On a camera gimbal's tilt axis sits a long tray with a circuit board in it. One piece has to close the tray and guide the carrier that holds the camera. Take x along the tray from the tilt axis, y across, and z up from the tray's rim.

1. Tray rim: x -26.3 to 66.8, y ±15.8; inside it is 28.9 wide. M3 threads, 6.5 deep, at (62, 3.5) and (-21.5, -10).
2. The carrier is 18.5 mm long and bears on a face at z 6.2. Its two 45 degree jaws meet that plane at y ±17.8. The one at -y is fixed and reaches down to z 1.6. The one at +y is a loose wedge, 14 mm long, that reaches down to z 2.5; a lever on an M4 screw at y 29 draws it up to clamp the carrier, on which its heel stands at y 34.
3. With the lever loose it slides between x -18.7 and 59.2, and once clamped it must sit without shake at any point.
4. A 2 kg camera hangs 76 mm out from the bearing face, and may point straight up or down.

Machining time is scarce. Yearly need: 200,000.

Lid and guide are one A380 die casting. The two flanks decide most of how the carrier runs, so only they are milled, both in one set-up to keep them parallel. The flat face stays as cast, since the wedge takes up what it is out of flat wherever the carrier is clamped.

The flanks start from a lip 1.2 mm thick, which leaves the deeper jaw 0.4 mm of air, and lean out at 45 degrees. The camera's moment is 19.6 N x 76 mm = 1.5 N m. With the camera level, over contacts about 30 mm apart, that pulls with 50 N. Pointing straight up or down, it has only the carrier's 18.5 mm to act over, and pulls with 81 N. The lever loads a flank more: 20 N of hand, 27 mm from the screw, puts about 540 N mm / (0.2 x 4 mm) = 675 N in the screw. The wedge's heel is 5 mm from the screw and its toe 14 mm, so 5/19 of that, about 180 N, comes on the flank. The overhang is solid and 5 mm deep at its root, but the pocket underneath leaves it a wall of only 1.86 mm to stand on. If all 261 N came on 14 mm of that wall, 3.2 mm out from its middle, they would bend it with 261 N x 3.2 mm / (14 mm x (1.86 mm)² / 6) = 104 MPa and stretch it with 10 MPa. A380 yields at about 160 MPa, so the wall holds, with a margin of 1.4.

A block 6.2 mm thick would be heavy and porous. I core it from below with a pocket 22 mm wide, which leaves a 1.6 mm face and almost 1.9 mm beside the root of each flank. Two bosses in the pocket carry the screw holes, so the M3 screws don't bend the thin face. Two low ribs drop 1 mm into the tray with 0.1 mm of play and line the rail up before it is screwed down.

CAD program (build123d, mm):

```python
"""Tilt rail. The tray's lid, and the dovetail that the carrier slides on. Here the tray's rim is at z = 14.1, not 0."""

import math
from functools import cache
from build123d import *

DRAFT = 1.5
BOX_FRONT, BOX_REAR, BOX_H = -26.5, 67, 32
BOX_Z, BOX_RIM, BOX_WALL = 3.3, 14.1, 1.4
BOX_SCREWS = ((62, 3.5), (-21.5, -10))
RAIL_FACE, RAIL_LIP, RAIL_FLANK, RAIL_POCKET_W = 20.3, 1.2, 17.8, 22


def sin(degrees):
    return math.sin(math.radians(degrees))


def tan(degrees):
    return math.tan(math.radians(degrees))


ALONG_X = Plane((0, 0, 0), (0, 1, 0), (1, 0, 0))  # sketches in y and z


def trace_corners(corners, closed=True):
    """Lines and arcs through corners (x, y) or (x, y, radius)."""
    points, stops = [Vector(c[0], c[1]) for c in corners], []
    for k, corner in enumerate(corners):
        here = points[k]
        if len(corner) < 3 or not corner[2]:
            stops.append((here,))
            continue
        back, on = (points[k - 1] - here).normalized(), (points[(k + 1) % len(points)] - here).normalized()
        half = back.get_angle(on) / 2
        reach, middle = corner[2] / tan(half), (back + on).normalized() * (corner[2] / sin(half) - corner[2])
        stops.append((here + back * reach, here + middle, here + on * reach))
    edges = []
    for k, stop in enumerate(stops):
        if len(stop) == 3:
            edges.append(Edge.make_three_point_arc(*stop))
        following = stops[(k + 1) % len(stops)][0]
        if (closed or k < len(stops) - 1) and (following - stop[-1]).length > 1e-6:
            edges.append(Edge.make_line(stop[-1], following))
    return Wire(edges)


def outline(*corners):
    """A sketch through corners (x, y) or (x, y, radius); it faces +Z."""
    turning = sum(a[0] * b[1] - a[1] * b[0] for a, b in zip(corners, corners[1:] + corners[:1]))
    return Face(trace_corners(corners if turning > 0 else corners[::-1]))


def oblong(x0, x1, y0, y1, radius=0):
    return outline((x0, y0, radius), (x1, y0, radius), (x1, y1, radius), (x0, y1, radius))


def rod(at, along, diameter, length, end_diameter=None):
    """A cylinder or cone that starts at a point."""
    plane = Plane(at, z_dir=along)
    if end_diameter is None:
        return Solid.make_cylinder(diameter / 2, length, plane)
    return Solid.make_cone(diameter / 2, end_diameter / 2, length, plane)


def drafted(sketch, z0, z1, draft=DRAFT):
    """A sketch at z0, drawn to z1 and narrowing on the way."""
    face = Pos(0, 0, z0) * (sketch if z1 > z0 else -sketch)
    return Solid.extrude_taper(face, (0, 0, z1 - z0), draft)


def lengthwise(corners, x0, x1):
    """A profile in y and z, drawn from x0 to x1."""
    return Solid.extrude(Pos(x0, 0, 0) * (ALONG_X * outline(*corners)), (x1 - x0, 0, 0))


def box_plan(wall=0):
    return oblong(BOX_FRONT + wall, BOX_REAR - wall, wall - BOX_H / 2, BOX_H / 2 - wall, 1.6 - wall / 2)


RAIL_ROOT = BOX_RIM + RAIL_LIP


@cache
def tilt_rail_casting():
    with BuildPart() as rail:
        add(drafted(box_plan((BOX_RIM - BOX_Z) * tan(1)), BOX_RIM, RAIL_FACE))
        add(drafted(oblong(BOX_FRONT + 2, BOX_REAR - 2, -RAIL_POCKET_W / 2, RAIL_POCKET_W / 2, 2), BOX_RIM, RAIL_FACE - 1.6, 3), mode=Mode.SUBTRACT)
        for x, y in BOX_SCREWS:
            add(drafted(oblong(x - 4, x + 4, y - 3.2, y + 3.2, 2), RAIL_FACE - 1.5, BOX_RIM, 3))
            add(rod((x, y, BOX_RIM), (0, 0, 1), 3.2, RAIL_FACE - BOX_RIM, 3.5), mode=Mode.SUBTRACT)
        for y in (BOX_H / 2 - BOX_WALL - 0.95, BOX_WALL + 0.95 - BOX_H / 2):
            add(drafted(oblong(-12, 55, y - 0.7, y + 0.7), BOX_RIM, BOX_RIM - 1, 6))
    return rail.part


root = RAIL_FLANK - (RAIL_FACE - RAIL_ROOT)
with BuildPart() as rail:
    add(tilt_rail_casting())
    for side in (1, -1):
        add(lengthwise([(side * root, RAIL_ROOT), (side * (root + 4), RAIL_ROOT), (side * (root + 4), RAIL_ROOT + 4)], BOX_FRONT - 1, BOX_REAR + 1), mode=Mode.SUBTRACT)

result = rail.part
```
